An actuator raises a robot's trowelling head by turning its lower link. Two of these parts, one at each side of the actuator's eye, pass the pull to the link. While the head works, it must float without driving the actuator.

Positions are from the link's pivot, with the link's own line as the axis:

- A 30 mm square tube runs across the link, centred 75 mm along and 18 mm above the line, square to it. The part is fixed to this tube only.
- The actuator's 10 mm pin pulls at a radius of 100 mm, 100° up from the line, and away from the tube.
- With the actuator stopped, the link must be free to turn at least 12° in its lifting direction. The actuator is hinged at its foot, some 500 mm behind the pin, so the pin can still swing across the actuator's line.
- Peak pull: 6 kN, shared by the two.
- 200 a year, hosed down.

A flat plate on each side of the eye keeps the pull central. I cut it by laser from 6.35 mm S355; it needs no machining.

The free travel comes from a slot for the pin. It is 10.2 mm wide and 24 mm between its end centres. Both ends lie 100 mm from the pivot, so the link can turn 13.8° while the actuator is stopped. The slot is straight, so midway it draws the pin 0.7 mm nearer the pivot, far more than the 0.1 mm of play at each side. The actuator follows by swinging about 0.1° on its foot; a pin held rigidly would jam. When the actuator pulls, the pin meets the slot's rear end and lifts.

A 30.3 mm square window fits over the tube and is welded round it, so the plate cannot slip round. The outline is a band drawn round the window at 29 mm radius and round the slot's ends at 15 mm.

Beside the tube the 3 kN acts at about 94 mm, so 282 N·m. The plate is some 54 mm wide there, which gives about 90 MPa. The pin's bearing pressure is 47 MPa.

CAD program (CadQuery, mm):

```python
"""Lift lever."""

from math import acos, asin, atan2, cos, degrees, hypot, radians, sin
import cadquery as cq

T_PLATE = 6.35
LINK_TUBE = 30
LINK_TUBE_AT = (75, 18)
LEVER = 100
LEVER_ANGLE = 100
LEVER_SLOT = 24


def polar(r, angle, about=(0, 0)):
    return about[0] + r * cos(radians(angle)), about[1] + r * sin(radians(angle))


def tangents(circles):
    """For a band laid anticlockwise round circles (x, y, r): the angle at which it leaves each for the next."""
    return [degrees(atan2(b[1] - a[1], b[0] - a[0]) - acos((a[2] - b[2]) / hypot(b[0] - a[0], b[1] - a[1]))) for a, b in zip(circles, [*circles[1:], circles[0]])]


def band(*circles):
    """The outline of a band laid anticlockwise round circles (x, y, r)."""
    leave = tangents(circles)
    outline = cq.Workplane("XY").moveTo(*polar(circles[0][2], leave[-1], circles[0]))
    for k, (x, y, r) in enumerate(circles):
        wrap, following = (leave[k] - leave[k - 1]) % 360, circles[(k + 1) % len(circles)]
        outline = outline.threePointArc(polar(r, leave[k - 1] + wrap / 2, (x, y)), polar(r, leave[k], (x, y)))
        outline = outline.lineTo(*polar(following[2], leave[k], following))
    return outline.close()


def tube_window():
    return (
        cq.Workplane("XY", origin=(*LINK_TUBE_AT, 0))
        .box(LINK_TUBE + 0.3, LINK_TUBE + 0.3, T_PLATE, centered=(True, True, False))
        .edges("|Z")
        .fillet(3)
    )


tip = polar(LEVER, LEVER_ANGLE)
chord = LEVER_ANGLE - 90 - degrees(asin(LEVER_SLOT / 2 / LEVER))  # both ends of the slot lie at the lever's radius
result = (
    band((*LINK_TUBE_AT, 29), (*polar(LEVER_SLOT, chord, tip), 15), (*tip, 15))
    .extrude(T_PLATE)
    .cut(tube_window())
    .pushPoints([polar(LEVER_SLOT / 2, chord, tip)])
    .slot2D(LEVER_SLOT + 10.2, 10.2, chord)
    .cutBlind(T_PLATE)
)
```
